- Houses the ejector of a vacuum gripper and carries the gripper's lower half and load.
- Datum: body centre; y up, z to the rear.
- Inside: an ejector of 75 × 24.5, R7.5, slides in from the front. With its end seal it needs 219.6 mm between the covers, whose gaskets are 0.8 each.
- Below: a chamber deck. M6 screws reach 12 mm in at x = ±45, z = ±25, ±75; 5 mm dowels stand at (−45, −50) and (45, 50); air enters by 18 × 80 windows at (±19, −35).
- Above: a tube on eight M8 slot nuts for slot 10, 16.6 wide and 20 long, at x = ±48.5, z = ±25, ±75. Two dowels project 2.8 at (0, ±50).
- End covers: M4 screws at x = ±54, y = −11.25 and 0.75.
- Load: 280 N a nut; 75 kPa of vacuum.
- 120 a year; one moderate tool is allowed.

A long room and two T-slots with one constant section call for an extrusion. 120 bodies of 218 mm use about 26 m a year, and the die fits the allowance. The profile is 6063-T6, sawn and milled.

The section is 120 × 33.5 mm. The room of 76 × 25.5 gives the ejector 0.5 mm of play all round. Its R8 corners keep about 3.5 mm of metal beside the T-slots, where square ones would leave 1.8.

The slot lips are 3 mm thick. Half a nut's 280 N on a 3.7 mm lever bends 20 mm of lip at 17 MPa, beside the screw's preload.

Under each slot a small side void lightens the section. The floor below it keeps 11.25 mm for the M6 threads. The upper dowel holes are blind, 3 deep in a 4 mm roof, so they don't leak.

The model, in build123d:

```python
"""Generator body. An extrusion along z, which runs to the rear."""

from build123d import *

M4 = (4, 0.7, 3.3)
M6 = (6, 1, 5)
LEAD_IN = 0.5
POINT = 0.3  # height of a 118 degree drill's point, by its diameter
SUCTION_X, SUCTION_Y, SUCTION_W, SUCTION_L = 19, -35, 18, 80  # windows from chamber to generator
SUCTIONS = [(s * SUCTION_X, SUCTION_Y) for s in (-1, 1)]
GEN_W, GEN_H, GEN_L, GEN_R = 120, 33.5, 218, 3
SLOT_X, SLOT_MOUTH, SLOT_LIP, SLOT_W, SLOT_SIDE, SLOT_DEEP, SLOT_FLOOR = 48.5, 10, 3, 17.4, 6, 10, 9.4
VOID_W, VOID_H, VOID_R = 76, 25.5, 8  # the ejector's room
SIDE_VOID_X, SIDE_VOID_Y, SIDE_VOID_W, SIDE_VOID_H = 45, -1, 8, 9
SCREW_ROWS = (-75, -25, 25, 75)
GEN_SCREWS = [(s * SIDE_VOID_X, y) for s in (-1, 1) for y in SCREW_ROWS]  # from inside the chamber
DOWEL_D = 5
DOWEL_SLIP = 0.03
DOWEL_Y = 50
DOWELS = [(SIDE_VOID_X, -DOWEL_Y), (-SIDE_VOID_X, DOWEL_Y)]
TUBE_DOWELS = [(0, s * DOWEL_Y) for s in (-1, 1)]  # pressed into the tube's floor
TUBE_DOWEL_DEEP = 3
COVER_SCREW_X = 54
COVER_SCREW_LOW = 5.5
COVER_SCREW_PITCH = 12
COVER_THREAD = 11
COVER_SCREWS = [(s * COVER_SCREW_X, COVER_SCREW_LOW - GEN_H / 2 + k * COVER_SCREW_PITCH) for s in (-1, 1) for k in (0, 1)]
EDGE = 0.3  # small chamfers
DOWN = (Align.CENTER, Align.CENTER, Align.MAX)


def under(x, y, z):
    """A place whose z looks down."""
    return Location((x, y, z), (180, 0, 0))


def drilled(d, depth):
    """A blind hole with its drill's point."""
    Cylinder(d / 2, depth, align=DOWN, mode=Mode.SUBTRACT)
    with Locations((0, 0, -depth)):
        Cone(0, d / 2, POINT * d, align=DOWN, mode=Mode.SUBTRACT)


def tapped(size, depth, drill):
    """A blind tapped hole."""
    Cylinder(size[0] / 2, depth, align=DOWN, mode=Mode.SUBTRACT)
    drilled(size[2], drill)


def bored(d, depth, mouth=0):
    """A flat-bottomed or through hole, with a chamfer at its mouth."""
    Cylinder(d / 2, depth, align=DOWN, mode=Mode.SUBTRACT)
    if mouth:
        Cone(d / 2 - 0.1, d / 2 + mouth, mouth + 0.1, align=DOWN, mode=Mode.SUBTRACT)


def generator_corners(inside, clear=0):
    """The corners of the generator's section with its two T-slots, counter-clockwise: x, y, radius."""
    top, edge = GEN_H / 2, 0.5
    slot = [(SLOT_MOUTH / 2, 0, edge), (SLOT_MOUTH / 2, SLOT_LIP, edge), (SLOT_W / 2, SLOT_LIP, inside), (SLOT_W / 2, SLOT_SIDE, inside), (SLOT_FLOOR / 2, SLOT_DEEP, inside)]
    slot += [(-x, down, r) for x, down, r in slot[::-1]]
    right = [(GEN_W / 2, clear - top, edge), (GEN_W / 2, top, GEN_R), *[(SLOT_X + x, top - down, r) for x, down, r in slot]]
    return right + [(-x, y, r) for x, y, r in right[::-1]]


def rounded_outline(corners):
    """A face from x, y, radius corners."""
    with BuildSketch() as outline:
        Polygon(*[c[:2] for c in corners], align=None)
        for x, y, r in corners:
            if r:
                fillet(outline.vertices().sort_by_distance((x, y, 0))[0], r)
    return outline.sketch


with BuildPart() as body:
    with BuildSketch():
        add(rounded_outline(generator_corners(0.5)))
        RectangleRounded(VOID_W, VOID_H, VOID_R, mode=Mode.SUBTRACT)
        with Locations((-SIDE_VOID_X, SIDE_VOID_Y), (SIDE_VOID_X, SIDE_VOID_Y)):
            RectangleRounded(SIDE_VOID_W, SIDE_VOID_H, 1, mode=Mode.SUBTRACT)
    extrude(amount=GEN_L / 2, both=True)
    chamfer(body.faces().sort_by(Axis.Z)[0].inner_wires().sort_by(SortBy.LENGTH)[-1].edges(), LEAD_IN)  # leads the ejector in
    floor = Plane((0, -GEN_H / 2, 0), x_dir=(-1, 0, 0), z_dir=(0, 1, 0))
    with BuildSketch(floor):
        with Locations(*SUCTIONS):
            SlotOverall(SUCTION_L, SUCTION_W, rotation=90)
    extrude(amount=GEN_H / 2, mode=Mode.SUBTRACT)
    with Locations(*[floor.location * under(x, y, 0) for x, y in GEN_SCREWS]):
        bored(M6[0], GEN_H / 2)
    with Locations(*[floor.location * under(x, y, 0) for x, y in DOWELS]):
        bored(DOWEL_D + DOWEL_SLIP, GEN_H / 2, LEAD_IN)
    with Locations(*[floor.location * Pos(x, y, GEN_H) for x, y in TUBE_DOWELS]):
        bored(DOWEL_D + DOWEL_SLIP, TUBE_DOWEL_DEEP, EDGE)
    with Locations(*[(x, y, GEN_L / 2) for x, y in COVER_SCREWS], *[under(x, y, -GEN_L / 2) for x, y in COVER_SCREWS]):
        tapped(M4, COVER_THREAD, COVER_THREAD + 2)

result = body.part
```
